A spraying machine's deck needs a low wall round one outer corner, to keep tools and hose ends from sliding off beside a chemical tank. Measured from that corner at the deck's top face, it must guard at least 900 mm of the long edge and 330 mm of the 400 mm short edge, 150 mm high; the deck is 12 mm thick and its corner is rounded to 10 mm. Two pipes cross the short edge: a 33 mm drain, 170 mm in and 23 mm above the deck's top, which is drawn straight through, and a 45 mm filler with a 60 mm hexagon nut, 300 mm in and 58 mm below the top. It is wet there, and 25 are needed a year.

Only knocks load this wall, so 4 mm mild steel sheet will do, laser cut, folded once and painted. One L-shaped piece covers 980 mm and 370 mm of the two edges and leaves no joint at the corner. The bend has an 8 mm inside radius, which fits round the deck's 10 mm corner.

The sheet is 275 mm high and stands 178 mm above the deck. It lies against the deck's edge, where it can be welded. The drain gets a 40 mm hole, 3.4 mm clear all round. The filler's nut measures 69 mm over its corners, so it gets a 72 mm wide notch, open at the bottom edge, with 25 mm corner radii. The cut edges are broken, because hands and hoses meet them.

The part in build123d (millimetres):

```python
"""Tray wall. Its origin is at the deck's corner, on the sheet's lower edge, 97 mm below the deck's top; the long side runs to -x and the short one to +y."""

import math
from build123d import *

Z = Vector(0, 0, 1)
CUT = Mode.SUBTRACT
RAIL_SECTION = (150, 300, 10)
RAIL_BOTTOM = 690
RAIL_TOP = RAIL_BOTTOM + RAIL_SECTION[1]
DECK_HALF = 1100
DECK_T = 12
DECK_NOTCH = (3180, -700)
DECK_Z = RAIL_TOP + DECK_T
TRAY_X, TRAY_Z, TRAY_T = 2200, (905, 1180), 4
ACCELERATOR_AT = (2710, -375)
BELLY_AT = [(1375, -800), (2535, -800)]
TANK_PLATE_T = 6
NECK_DROP = 40
NECK_WAY = 72
NECK_Y, NECK_Z = BELLY_AT[0][1], RAIL_TOP - TANK_PLATE_T - NECK_DROP
ACCELERATOR_DRAIN = (-555, 17)


def outline(*corners):
    """A polygon; a third number rounds that corner."""
    points = [c[:2] for c in corners]
    area = sum(a[0] * b[1] - a[1] * b[0] for a, b in zip(points, points[1:] + points[:1]))
    with BuildSketch() as s:
        Polygon(*(points if area > 0 else points[::-1]), align=None)
        for corner in corners:
            if len(corner) > 2:
                fillet(s.vertices().sort_by_distance((*corner[:2], 0))[0], corner[2])
    return s.sketch


def rectangle(w, h, r=0, centre=(0, 0)):
    with BuildSketch() as s:
        with Locations(centre):
            RectangleRounded(w, h, r) if r else Rectangle(w, h)
    return s.sketch


def folded(t, *corners, radius=None):
    """The section of a sheet whose one face runs through the corners; the sheet lies to the left. radius: inside the bends."""
    inside = radius or t
    points = [Vector(*c) for c in corners]
    ways = [(b - a).normalized() for a, b in zip(points, points[1:])]
    lefts = [Z.cross(w) for w in ways]
    other = [p + (a + b) * (t / (1 + a.dot(b))) for p, a, b in zip(points, lefts[:1] + lefts, lefts + lefts[-1:])]
    turns = [0] + [math.copysign(1, a.cross(b).Z) for a, b in zip(ways, ways[1:])] + [0]
    side = lambda line, way: [(p.X, p.Y, inside + t * (turn == way)) if turn else (p.X, p.Y) for p, turn in zip(line, turns)]
    return outline(*side(points, 1), *side(other, -1)[::-1])


def plate(sketch, plane, t, mode=Mode.ADD):
    """A plate that lies evenly about the plane."""
    extrude(plane.offset(-t / 2) * sketch, t, dir=plane.z_dir, mode=mode)


def pierce(plane, points, d):
    """Holes right through, square to the plane."""
    with Locations(*[plane.location * Pos(*p) for p in points]):
        Hole(d / 2)


with BuildPart() as p:
    extrude(folded(TRAY_T, (0, DECK_HALF + DECK_NOTCH[1] - 30), (0, 0), (TRAY_X - DECK_NOTCH[0], 0), radius=8), TRAY_Z[1] - TRAY_Z[0])
    pierce(Plane.YZ, [(DECK_HALF + ACCELERATOR_AT[1] + ACCELERATOR_DRAIN[0], DECK_Z + TANK_PLATE_T + ACCELERATOR_DRAIN[1] - TRAY_Z[0])], 40)  # for the drain
    plate(rectangle(NECK_WAY, 2 * (NECK_Z - TRAY_Z[0]) + NECK_WAY, 25, (DECK_HALF + NECK_Y, 0)), Plane.YZ, 4 * TRAY_T, CUT)  # for the fuel filler

result = p.part
```
